Heat must be kept in round the side of a gauge's cylindrical oven, 56 mm across and 41 mm high, which runs at 100 °C in rooms down to 10 °C on a heater that can spare 11.4 W for all its losses. The insulation goes on over the oven's top and must stay in place unaided while an aluminium can, bored 68 mm, is lowered over it; foam discs cover the oven's two end faces, the upper one 66 mm across and resting level with the oven's top. It carries no load, and 3,000 gauges a year need one each.

Only 6 mm lies between oven and can, and the can has to slide down without dragging the insulation along. I use silicone foam, which stands 100 °C, as a closed tube with a 5 mm wall. It is sawn from extruded stock and has no seam to open or leak heat.

The bore is 55 mm, 1 mm under the oven. Stretched on by about 2%, the sleeve grips without adhesive. Its outside grows from 65 to about 66 mm, which leaves 1 mm of air to the can; that air lets the can pass and insulates as well.

The foam alone passes 0.06 W/(m·K) × 7,860 mm²/5 mm = 0.094 W/K. With the still air in series I estimate 0.066 W/K, or 6 W over 90 K, which leaves part of the 11.4 W for the ends. The length is 41 mm, the oven's full height, so no bare band is left.

The part in CadQuery (millimetres):

```python
"""Side insulation."""

import cadquery as cq

SHEET = 1.21
BLOCK_T = 12
SLEEVE_L = 24.5
OVEN_LID_T = 4.5
PILLAR_L = 10
FOAM = 5
SIDE_FOAM_BORE = 55  # a closed sleeve that grips the oven; stretched on, it leaves 1 of air to the can
BLOCK_Z = SHEET + PILLAR_L
CHAMBER_Z = BLOCK_Z + BLOCK_T
OVEN_TOP_Z = CHAMBER_Z + SLEEVE_L + OVEN_LID_T
outside = SIDE_FOAM_BORE + 2 * FOAM
bore = SIDE_FOAM_BORE
height = OVEN_TOP_Z - BLOCK_Z

result = cq.Workplane("XY").circle(outside / 2).circle(bore / 2).extrude(height)
```
